Short tube posts carry the load bars and the sensor mast of an indoor test robot. This part closes the top of a post and lets the member above be bolted to it from inside the post.

The post's bore is 20 and its core is 23.4 outside. The shortest post is only 20 long, and nothing may stick out of its lower end. Above the post there is one of two things:
- a bar with a 2.5 floor and a 10 thick M6-tapped tongue lying on it
- a T-slot 12.5 deep, with 3.5 lips and an M6 nut behind them

Both should take the same M6 x 25 socket screw, head 10 x 6, tightened to 5 N m. People will lift the robot by the bars, so allow 190 N of pull on one post. Six go in each robot, 600 a year.

A round piece with a stepped bore is a plain turning job, in 6061-T6 bar.

The body is turned to 20.08 and knurled, which raises the crests to 20.4 for a press fit in the 20 bore. A 23.4 flange, 2 thick, stops it on the post's end. The body reaches 19 into the post, so it fits the shortest one with 1 to spare.

The screw's seat lies 14 below the top, which leaves 11 of the M6 x 25 standing out. In the bar that gives 11 - 2.5 = 8.5 of thread, 1.4 diameters. In the T-slot the tip stays 1.5 off the floor. An 11 counterbore, 7 deep, hides the 6 high head.

At 5 N m the screw pulls about 4.2 kN. Under the head that is 4,200 / 44 mm² = 95 MPa, which 6061-T6 stands. This force runs straight through the plug into the member above, so the knurl carries only the 190 N lifting pull. A pull test should confirm it.

CAD program (CadQuery, mm):

```python
"""Post plug, drawn upside down: z = 0 is its top, against the member above, and z runs down into the post."""

import cadquery as cq

CLEARANCE, M6_COUNTERBORE = {4: 4.5, 6: 6.6}, 11
TUBE_CORE_D = 23.4
TUBE_BORE = 20
PLUG_FLANGE, PLUG_SEAT, PLUG_LENGTH = 2, 14, 21  # from the top to the flange's underside, the screw's seat and the lower end
KNURL_D = TUBE_BORE + 0.08  # as turned: the knurl raises its crests to 20.4

result = (
    cq.Workplane("XY")
    .circle(TUBE_CORE_D / 2)
    .extrude(PLUG_FLANGE)
    .faces(">Z")
    .workplane()
    .circle(KNURL_D / 2)
    .extrude(PLUG_LENGTH - PLUG_FLANGE)
    .faces(">Z")
    .edges()
    .chamfer(1)
    .faces(">Z")
    .workplane()
    .cboreHole(CLEARANCE[6], M6_COUNTERBORE, PLUG_LENGTH - PLUG_SEAT)
)
```
